A gripper's jaw play is set by turning this screw, which bends two aluminium walls towards each other by hundredths of a millimetre and then holds them for good. From its head's seat in the front wall, it passes a sleeve with a 2.7 mm hole that it mustn't load, and reaches an M2.5 × 0.35 thread that begins 15.4 mm away and ends at the rear face, 19.8 mm away; the head has a pocket 6.6 mm wide and 3.8 mm deep in a mounting face that must stay flat. Expect about 600 N at worst, part of it pulsing with every grip, and 5 to 60 °C; 4,000 a year.

The setting must survive warming, so the screw should grow like the walls. Austenitic 303 grows by 17 µm/m·K against aluminium's 23, while a hardenable stainless grows by about 10. Nothing runs on the screw, so it needs no hardening. It is turned from cold-drawn bar. Between head and thread the shank is waisted to 2.1 mm, which halves its bending stiffness compared with 2.5 mm: as the walls tilt, the waist bends and spares the thread. At 600 N the waist sees 600 / 3.46 = 173 MPa. The screw is 19.5 mm long under the head, so it ends 0.3 mm inside the rear face, and its last 5.5 mm are threaded. The 6 mm head has a slot 1 mm wide for a plain screwdriver. It is 3.6 mm high. A head of 3.8 mm, the pocket's own depth, would be flush only at nominal size: with ±0.1 mm on both head and pocket, it could stand 0.2 mm proud of the mounting face. At 3.6 mm it is flush at worst, and the slot, 1.6 mm deep, leaves 2 mm of head under it.

The part in OpenSCAD (millimetres):

```openscad
// Pivot screw. z = 0 is the underside of the head.

$fn = 96;

eps = 0.01;
lead = 0.3;  // lead-in chamfer
edge = 0.2;  // broken edge
slit_depth = 3.8;  // of the slit across the front wall, which lets it bend; the head's pocket is as deep
pivot_head_d = 6;
pivot_slot_w = 1;
pivot_slot_depth = 1.6;
pivot_head_h = slit_depth - 0.2;  // its seat lies level with the back of the slit; never proud, with 0.1 of error on both head and pocket
pivot_m = 2.5;
pivot_l = 19.5;
pivot_thread = 5.5;
pivot_waist_d = 2.1;  // the waist bends with the walls, and spares the thread
pivot_taper = 0.6;

head = pivot_head_d / 2;
shank = pivot_m / 2;

// The (radius, z) corners of the pivot screw's waist, from the head to the thread.
function pivot_waist() =
    let (waist = pivot_waist_d / 2, end = pivot_thread - pivot_l)
    [[shank, -pivot_taper], [waist, -2 * pivot_taper], [waist, end + pivot_taper], [shank, end]];

module blank() {
    rotate_extrude()
        polygon(concat(
            [[0, pivot_head_h], [head - edge / 2, pivot_head_h], [head, pivot_head_h - edge / 2], [head, 0], [shank, 0]],
            pivot_waist(),
            [[shank, -pivot_l + lead], [shank - lead, -pivot_l], [0, -pivot_l]]
        ));
}

difference() {
    blank();
    translate([-pivot_head_d, -pivot_slot_w / 2, pivot_head_h - pivot_slot_depth])
        cube([2 * pivot_head_d, pivot_slot_w, pivot_slot_depth + eps]);
}
```
